- Closes the filler neck of a drone's spray tank and lets the tank breathe as it empties at 2.5 L/min.
- Neck: M50 x 2 external thread; flat top face (datum) with a 39 mm bore. A flange lies 14 mm below the top face and must not be touched.
- Seal: loose flat rubber ring, 47.4 mm across and 1.5 mm thick, to be squeezed to 1.2 mm.
- Vent: a bought duckbill-and-umbrella valve for a 4 mm hole in a 2 mm wall. Its umbrella is 12 mm across and covers the outlet for air leaving the tank.
- A hose under the aircraft's arm passes 24 mm above the neck's top face.
- Opened many times a day with wet gloves.
- Pesticides, sun.
- 600 a year.

Wet gloves need something to hold, so the cap is 56 mm across with eight ribs round its side. I mould it in a UV-stabilised grade of PP: PP stands the chemicals, but plain PP turns brittle in the sun. The thread is cut on a lathe afterwards: an unscrewing core would cost too much for 600 caps a year.

Inside, the threaded part is 13.4 mm deep. Above it a recess, 46.8 mm wide, takes the seal and grips the ring by 0.6 mm. In a recess of the ring's own size, 47.4 mm, nothing would keep it from dropping out of an open cap, as the thread's core is wider still at 47.8 mm. With the seal at 1.2 mm, the rim ends 13.3 mm below the neck's top and clears the flange by 0.7 mm.

The top is 2.5 mm thick, but the valve wants 2 mm. A shallow dish, 40 mm across and 0.5 mm deep, gives it that. Beside the 4 mm valve hole are two 1.5 mm holes, 4.25 mm from the centre, where the 12 mm umbrella covers them.

The whole cap is 17 mm high, so it still lifts off the neck under the hose.

The part in FreeCAD (millimetres):

```python
"""Filler cap. The rim lies at z = 0. Thread M50 x 2."""

import FreeCAD as App
import Part
from FreeCAD import Vector

NECK_D = 50
CAP_D = 56
CAP_H = 17
CAP_TOP_T = 2.5
CAP_RIBS = 8
CAP_VENT_D = 4
CAP_DISH_D, CAP_DISH = 40, 0.5
RELIEF_R = 4.25
RELIEF_D = 1.5
CAP_THREAD = 13.4
CAP_SEAL_D = 47.4
CAP_SEAL_GRIP = 0.6  # keeps the ring in an open cap
UP = Vector(0, 0, 1)

r = CAP_D / 2
cap = Part.makeCone(r + 0.3, r, CAP_H)
cap = cap.makeFillet(1.5, [e for e in cap.Edges if abs(e.CenterOfMass.z - CAP_H) < 1e-4])

rib = Part.makeCone(1.8, 1.4, CAP_H - 1.6, Vector(r, 0, 0))
ribs = [rib.rotated(Vector(0, 0, 0), UP, i * 360 / CAP_RIBS) for i in range(CAP_RIBS)]
cap = cap.multiFuse(ribs).removeSplitter()

cap = cap.cut(Part.makeCylinder(NECK_D / 2, CAP_THREAD))
cap = cap.cut(Part.makeCylinder((CAP_SEAL_D - CAP_SEAL_GRIP) / 2, CAP_H - CAP_TOP_T))
cap = cap.cut(
    Part.makeCone(CAP_DISH_D / 2 - CAP_DISH, CAP_DISH_D / 2, CAP_DISH, Vector(0, 0, CAP_H - CAP_DISH))
)
cap = cap.cut(Part.makeCylinder(CAP_VENT_D / 2, CAP_H))
for x in (RELIEF_R, -RELIEF_R):
    cap = cap.cut(Part.makeCylinder(RELIEF_D / 2, CAP_H, Vector(x, 0, 0)))

result = cap.removeSplitter()
Part.show(result)
```
